This is the line or neutral pin of a mains plug. It is fixed in a hard plastic floor and joined to a stranded conductor behind it. Distances run back from the floor's front face.

- Blade: 2 x 4 mm, reaching 12 mm forward of the floor, with a point that finds a 3 x 5.2 mm slot.
- The plastic is moulded round the pin, from 0 to 7 mm.
- The next pin's axis is 7 mm to the side and 4 mm up. A crimp die must fit between the two, behind the plastic.
- Conductor: 2.08 mm² of copper strands, a loose bunch 1.9 mm across, bared for 6.5 mm.
- Current 15 A; 70 °C at most.
- Axial load: 17 N either way, a third of the plug's 50 N.
- The maker's press tools cannot coin thick strip down to a thin section.
- Quantity: 1,000,000 a year.

The pin needs a solid blade at one end and a thin crimpable wall at the other. Stamping would mean coining thick strip, which is ruled out, so I head it cold from C260 brass wire and plate it with nickel.

The tail is a barrel 3.2 mm across with a 2.1 mm bore, 5 mm deep. That takes the 1.9 mm bunch, and at 2.4 diameters it is shallow enough for the punch. Its mouth flares by 0.3 mm to gather the strands. The barrel has 4.6 mm² of metal, so it carries 3.3 A/mm²; the die closes it to a hexagon. It stands 6 mm out of the plastic and leaves 3.8 mm sideways to the next barrel.

A flange 5.2 mm across and 1 mm thick locks the pin in the floor. It bears on 13 mm² on either side, so 17 N gives 1.3 MPa. The heading die forms the point as a cone, 2.2 mm long and 0.8 mm across at its tip.

The part in CadQuery (millimetres):

```python
"""Pin."""

from math import hypot, sqrt
import cadquery as cq

RECESS_L = 17
BLADE_T = 2
BLADE_W = 4
PIN_OUT = 12
SPIGOT_END = 24
TIP_L, TIP_D = 2.2, 0.8  # the header's die points the tip as a cone, not on four flats
FLANGE_D, FLANGE_L, FLANGE_Y = 5.2, 1, 18
BARREL_D, BARREL_BORE = 3.2, 2.1
BARREL_Y, BARREL_END = SPIGOT_END + 1, 30  # it stands free of the plastic, for the crimp die
WIRE_D = 1.5  # the strands as a crimp squeezes them, by 15%; beside it they are a loose bunch of 1.9


def pin_profile(out):
    """Half of a pin's section along its axis, as (radius, y)."""
    tip, r, flange_end = RECESS_L - out, round(hypot(BLADE_T, BLADE_W) / 2 + 0.05, 1), FLANGE_Y + FLANGE_L
    return [(0, tip), (TIP_D / 2, tip), (r, tip + TIP_L), (r, FLANGE_Y),
            (FLANGE_D / 2, FLANGE_Y), (FLANGE_D / 2, flange_end), (BARREL_D / 2, flange_end),
            (BARREL_D / 2, BARREL_Y), (0, BARREL_Y)]


def make_pin(out=PIN_OUT):
    """A flat IEC 60320 pin, with a flange that locks it in the plastic floor and a crimp barrel.

    y runs back, and the floor's front face is at y = 17 (RECESS_L). The barrel is drawn crimped;
    as headed it is round, with a 2.1 mm bore and a flared mouth.
    """
    pin = cq.Workplane("XY").polyline(pin_profile(out)).close().revolve(360, (0, 0, 0), (0, 1, 0))

    # flats of the blade
    flats = (
        cq.Workplane("XZ", origin=(0, FLANGE_Y, 0))
        .circle(FLANGE_D)
        .rect(BLADE_T, BLADE_W)
        .extrude(FLANGE_Y)
    )

    # the barrel is closed on the conductor, to a hexagon of the same metal
    crimp = (
        cq.Workplane("XZ", origin=(0, BARREL_Y, 0))
        .polygon(6, 2 * 0.55 * sqrt(BARREL_D**2 - BARREL_BORE**2 + WIRE_D**2))
        .circle(WIRE_D / 2)
        .extrude(-(BARREL_END - BARREL_Y))
    )
    return pin.cut(flats).union(crimp)


result = make_pin()
```
